The elbow motor of an arc welding robot stands out from its housing, where spatter and swinging hoses would hit it. It needs a cover. The motor and its plugs are sealed already.

Datum: the motor's axis and the housing's flat face; x and y lie on the face.
- Motor: 90 mm square, 155 mm long, flange corners within Ø114.
- Its two plugs stand beside it at x = 44 to 66, y = -21 to 21, and point back toward the face. Their cables arrive from the +x side, close to the face.
- A welding conduit, about 40 mm thick, crosses behind the motor. At x = 20, y = -30 its middle is 229 mm from the face. A hinged holder carries it at x = -100, y = -34, 199 mm from the face. The holder's stem sits in a through thread of a 6 mm bracket, whose near side is at y = -70.
- The housing has M5 threads, 12 mm deep, at (58, -61), (45, 61), (-52, 52) and (-52, -52).
- The cover must come off without disturbing motor or cables.
- It moves with the arm, so it should be light.
- 800 a year.

Since the motor is sealed, the cover only has to keep off spatter and knocks. That allows an open cable entry and no gasket.

I make it a deep hood in A356, sand cast rim down, with 4 mm walls. Hot spatter would mark or melt a plastic one. The hood is 166 mm deep, which leaves 7 mm behind the motor. It reaches to x = 84 on the plug side but only to -70 on the other. The walls lean inward toward the crown so that the pattern draws, and the crown's edge is rounded by 10 mm so hoses slide over it.

The four screws sit in flutes that open through the wall. Each head rests on a foot 10 mm thick, near the face, so an M5 × 20 does instead of a screw as long as the hood.

On the plug side a notch, 78 mm wide and 56 mm high, is open to the rim. The hood therefore slides off over the motor's connected cables. The welding conduit, where it now runs, stops the hood. It comes nearest at the crown's edge toward its holder: at x = -55 its middle is about 210 mm from the face, which leaves 210 - 20 - 166 = 24 mm, and the hood must travel 155 mm to clear the motor. That is about 131 mm too little, and no hood that covers the motor can gain it. I therefore ask the welding harness's designer to screw the holder into its thread from the bracket's other side, which puts the conduit's middle at y = -76 - 36 = -112 there, and to lead the conduit at y = -95 or beyond across the cover's width. It then passes 95 - 20 - 69 = 6 mm clear of the rim, and the hood comes straight off beside it. The lines beyond the holder need about 80 mm more length; the bracket and the hood stay as they are. Until the conduit is moved, the need to leave the cables undisturbed is missed for it: its holder is opened and the conduit swung aside first.

Only the rim, the notch and the screw holes are machined.

CAD program (FreeCAD, mm):

```python
"""J3 motor cover."""

import math

import FreeCAD as App
import Part
from FreeCAD import Vector

CLEAR = 5.5  # ISO 273
HEAD = 8.5  # ISO 4762
STOCK = 3
HOOD_FOOT = 10

# rim and crown outlines, depth, edge radius, wall, and screws (x, y, the way their flute opens)
RIM = [(-70, -69, 40), (84, -69, 12), (84, 52, 12), (59, 69, 12), (-70, 69, 40)]
CROWN = [(-65, -64, 36), (79, -64, 14), (79, 49, 14), (57, 64, 14), (-65, 64, 36)]
DEPTH = 166
EDGE = 10
WALL = 4
SCREWS = [(58, -61, -90), (45, 61, 90), (-52, 52, 135), (-52, -52, -135)]


def corners(x0, y0, x1, y1, radius=0):
    return [(x0, y0, radius), (x1, y0, radius), (x1, y1, radius), (x0, y1, radius)]


def outline(points, z, inset=0):
    """A wire from corners (x, y, radius), moved inwards by inset."""
    places = [Vector(x, y, z) for x, y, _ in points]
    arcs = []
    for k, corner in enumerate(places):
        radius = points[k][2]
        back = (places[k - 1] - corner).normalize()
        ahead = (places[(k + 1) % len(places)] - corner).normalize()
        middle = (back + ahead).normalize()
        half = back.getAngle(ahead) / 2
        center = corner + middle * (radius / math.sin(half))
        reach = radius / math.tan(half)
        ends = [corner + back * reach, center - middle * radius, corner + ahead * reach]
        arcs.append([center + (p - center) * ((radius - inset) / radius) for p in ends])
    edges = []
    for k, arc in enumerate(arcs):
        edges.append(Part.LineSegment(arcs[k - 1][2], arc[0]).toShape())
        edges.append(Part.Arc(*arc).toShape())
    return Part.Wire(edges)


def flutes(radius, z0, z1):
    """Slots that run from a hood's screws out through its wall."""
    slots = []
    for x, y, way in SCREWS:
        ends = []
        for r, z in [(radius, z0), (radius + DEPTH / 50, z1)]:
            ends.append(outline(corners(-r, -r, 30, r, r - 0.1), z))
        slot = Part.makeLoft(ends, True, True)
        slot.Placement = App.Placement(Vector(x, y, 0), App.Rotation(Vector(0, 0, 1), way))
        slots.append(slot)
    return slots


def hood_body(wall=0):
    """A hood's outer body, with stock under its rim; with a wall, the room inside it."""
    top = DEPTH - wall
    body = Part.makeLoft([outline(RIM, -STOCK, wall), outline(CROWN, top, wall)], True, True)
    crown = [e for e in body.Edges if e.CenterOfMass.z > top - 0.01]
    body = body.makeFillet(EDGE - wall, crown)
    radius = HEAD / 2 + 1 + wall
    return body.cut(flutes(radius, -STOCK - 1 if wall else HOOD_FOOT, DEPTH + 1))


cover = hood_body().cut(hood_body(WALL))

# rim
xs, ys = [p[0] for p in RIM], [p[1] for p in RIM]
rim = Part.makeBox(max(xs) - min(xs) + 24, max(ys) - min(ys) + 24, STOCK + 1,
                   Vector(min(xs) - 12, min(ys) - 12, -STOCK - 1))

# cable notch
notch = Part.makeBox(38, 78, 56, Vector(62, -48, 0))

# screw holes
holes = [Part.makeCylinder(CLEAR / 2, HOOD_FOOT + 0.5, Vector(x, y, 0)) for x, y, _ in SCREWS]

result = cover.cut(rim).cut(notch).cut(holes)
Part.show(result)
```
